A walking robot's hip drive is lowered into a sloping seat in the pelvis from outside. This part holds it there and leaves its output free to turn. Heights count outward from the pelvis seat.

- Pelvis: bore 124.5 mm, 2.5 deep, then a 121 mm opening. Six M5 threads lie at radius 66.5, at 0, 45, 135, 180, 225 and 315 degrees from the fore-and-aft line.
- Drive: body 120 mm across, front face at height 0, with a centring spigot 85.96 mm across and 4 high. Eight M4 tie screws come through it from behind at radius 56, at 22.5 degrees and every 45 after.
- A fork turns 8 mm above the seat; nothing may reach it.
- Peak loads: 150 N m about the axis and 150 N m across it.
- Dry indoor use; 20 a year.

The drive passes through the pelvis opening, so the ring has to bridge from the drive's screws to a wider circle in the pelvis. It is round with round fits, so I turn it from 6061-T6, drill it in a jig and mill the slots.

The plate is 148 mm across and 6 thick. That gives the M4 tie screws 6 mm of thread, 1.5 diameters, and lets the M5 heads sink flush, 2 mm clear of the fork. The 150 N m across the axis pulls about 0.8 kN on the worst M5 screw, which is little for it.

The 86 mm bore takes the drive's spigot. A 2 mm lip underneath, 124.35 mm outside, centres the ring in the pelvis with 0.15 of play, since that seat is milled. Inside, the lip is 120.6 mm and clears the drive's body. Eight slots between the tie screws lighten the plate.

The model, in FreeCAD:

```python
"""Hip ring."""

import FreeCAD as App
import Part
from FreeCAD import Vector
from math import cos, radians, sin

MILLED_SLIP = 0.15
LEAD_IN = 0.4
CLEAR = {2: 2.4, 2.5: 2.9, 3: 3.4, 4: 4.5, 5: 5.5, 6: 6.6}  # ISO 273
SUNK_HEAD = 2.24  # ISO 10642, times the thread

LONG_D, LONG_PILOT, LONG_MOUNT = 120, (86, 4), (8, 56, 4)
HIP_RING_D, HIP_RING_T, HIP_RING_SCREW_R, HIP_RING_PILOT = 148, 6, 66.5, (124.5, 2)


def polar(r, angle, z=0):
    return Vector(r * cos(radians(angle)), r * sin(radians(angle)), z)


def bolt_circle(count, r, z=0):
    """Evenly spaced points, symmetric about the second axis."""
    return [polar(r, {2: 0, 3: 30, 4: 45, 6: 0, 8: 22.5}[count] + 360 * k / count, z) for k in range(count)]


def arc_slot(r, start, end, width):
    """Along a circle, between two angles."""
    middle, half = (start + end) / 2, width / 2
    inner, outer = r - half, r + half
    start_cap = polar(r, start) - polar(half, start + 90)
    end_cap = polar(r, end) + polar(half, end + 90)
    arcs = [
        Part.Arc(polar(outer, start), polar(outer, middle), polar(outer, end)),
        Part.Arc(polar(outer, end), end_cap, polar(inner, end)),
        Part.Arc(polar(inner, end), polar(inner, middle), polar(inner, start)),
        Part.Arc(polar(inner, start), start_cap, polar(outer, start)),
    ]
    return Part.Face(Part.Wire([arc.toShape() for arc in arcs]))


def turned(profile):
    """Revolves corners (diameter, z) or (diameter, z, chamfer) about z."""
    flat = [Vector(p[0] / 2, 0, p[1]) for p in profile]
    points = []
    for k, (p, here) in enumerate(zip(profile, flat)):
        sides = (flat[k - 1], flat[(k + 1) % len(flat)])
        points += [here + (q - here).normalize() * p[2] for q in sides] if len(p) > 2 else [here]
    face = Part.Face(Part.makePolygon(points + points[:1]))
    return face.revolve(Vector(0, 0, 0), Vector(0, 0, 1), 360)


def tube(d, bore, z0, z1, edge=0.3):
    """Profile of a ring with its edges broken."""
    return [(d, z0, edge), (d, z1, edge), (bore, z1, edge), (bore, z0, edge)]


def holes(places, profile):
    """Cutters for a hole, given as diameters and depths from its mouth down, at each place."""
    closed = [(0, profile[0][1]), *profile, (0, profile[-1][1])]
    cutter = turned([(d, -depth) for d, depth in closed])
    return [cutter.translated(place) for place in places]


def drilled(d, depth):
    return [(d, 0), (d, depth)]


def countersunk(m, depth):
    return [(SUNK_HEAD * m, 0), (CLEAR[m], (SUNK_HEAD * m - CLEAR[m]) / 2), (CLEAR[m], depth)]


HIP_RING_POINTS = [polar(HIP_RING_SCREW_R, a, HIP_RING_T) for a in (0, 45, 135, 180, 225, 315)]
HIP_RING_PROFILE = [*tube(HIP_RING_D, LONG_PILOT[0], 0, HIP_RING_T, LEAD_IN), (LONG_D + 0.6, 0), (LONG_D + 0.6, -HIP_RING_PILOT[1]),
                    (HIP_RING_PILOT[0] - MILLED_SLIP, -HIP_RING_PILOT[1], LEAD_IN), (HIP_RING_PILOT[0] - MILLED_SLIP, 0)]

part = turned(HIP_RING_PROFILE)
cutters = holes(bolt_circle(*LONG_MOUNT[:2], HIP_RING_T), drilled(LONG_MOUNT[2], HIP_RING_T))
cutters += holes(HIP_RING_POINTS, countersunk(5, HIP_RING_T))
for middle in range(0, 360, 45):
    cutters.append(arc_slot(51.5, middle - 9, middle + 9, 11).extrude(Vector(0, 0, HIP_RING_T)))

result = part.cut(cutters)
Part.show(result)
```
